Design the hand grip that centres and locks the lid of a centrifuge rotor. Heights are from the top of the rotor's hub, up positive; mm.
- Hub: 27.96 diameter, to be centred closely, as any offset is imbalance at 15,060 rpm.
- Three dowels, 3 x 10, 0.55 g each, lie radially at 120° and height −5.2. Their tips at radius 12.5 run in the hub's spiral grooves.
- Lid: a 1.5 thick dish with a hole of 35, its top at −11, under a slip washer of 0.5. It turns freely on this part.
- A closed ring with a bore of 34.92 is pressed on from below, down to −16.5, and keeps the lid.
- Free height above the hub: 25.
- A user turns it with up to 1.6 N m.
- Autoclaved at 121 °C. Make 3,000 a year.

Nearly everything here is concentric, so I turn it from 6061-T6 bar, light at speed and fit for steam.

The 28 mm bore leaves 0.04 mm on the hub, so the knob can sit at most 0.02 mm off centre. A chamfer at its mouth finds the hub. The bore ends 3 mm above the hub's top, so it never bottoms.

Below the grip, a spigot of 34.96 mm centres the lid, with another 0.02 mm at most, and takes the pressed ring. The shoulder above it bears on the slip washer.

The grip is 45 mm across: 1.6 N m then asks about 36 N from finger and thumb. Nine flutes, 2 mm deep, are milled for hold. With nine, each of the three dowels comes out on a land between two flutes.

At full speed a dowel pulls outward with about 24 N. It sits in 8.5 mm of metal, in a hole reamed to 2.98 mm, and the press fit holds it.

CAD program (CadQuery, mm):

```python
"""Rotor lid knob. The top of the rotor's hub is at z = 13."""

import cadquery as cq

HUB_D = 28
STARTS = 3
PIN_Z = 7.8
PILOT_PLAY = 0.04  # of the knob on the hub, and of the rotor lid on the knob
GRIP_D, GRIP_TOP, FLUTES, SPIGOT_D = 45, 20, 9, 35  # the rotor lid's knob
DISH = [(SPIGOT_D / 2, 0.5), (26, 0.5), (44, 12), (64.5, 12)]
DISH_T = 1.5

LID_PIN = (3, 10)
DISH_FOOT, SLIP_T = DISH[0][1], 0.5
GRIP_SEAT, GRIP_FOOT, GRIP_DEPTH, SPIGOT_R = DISH_FOOT + DISH_T + SLIP_T, -3.5, 16, (SPIGOT_D - PILOT_PLAY) / 2
GRIP_BORE = [(HUB_D / 2 + 0.5, GRIP_FOOT), (HUB_D / 2, GRIP_FOOT + 0.8), (HUB_D / 2, GRIP_DEPTH)]
SPIGOT = [(SPIGOT_R - 0.3, GRIP_FOOT), (SPIGOT_R, GRIP_FOOT + 0.6), (SPIGOT_R, GRIP_SEAT), (GRIP_D / 2, GRIP_SEAT)]
FLUTE_D = 18
FLUTE_AT = GRIP_D / 2 + 7
LID_PIN_HOLE = 2.98

knob = (
    cq.Workplane("XZ")
    .polyline([(0, GRIP_TOP), (GRIP_D / 2 - 1, GRIP_TOP), (GRIP_D / 2, GRIP_TOP - 1), *SPIGOT[::-1], *GRIP_BORE, (0, GRIP_DEPTH)])
    .close()
    .revolve(360, (0, 0, 0), (0, 1, 0))
)

flutes = (
    cq.Workplane("XY", origin=(0, 0, GRIP_SEAT))
    .polarArray(FLUTE_AT, 180 / FLUTES, 360, FLUTES)
    .circle(FLUTE_D / 2)
    .extrude(GRIP_TOP)
)
knob = knob.cut(flutes)

pin_hole = (
    cq.Workplane("YZ", origin=(GRIP_D / 2 - LID_PIN[1], 0, PIN_Z))
    .circle(LID_PIN_HOLE / 2)
    .extrude(2 * LID_PIN[1])
)
for k in range(STARTS):  # pressed flush with the grip
    knob = knob.cut(pin_hole.rotate((0, 0, 0), (0, 0, 1), k * 360 / STARTS))

result = knob
```
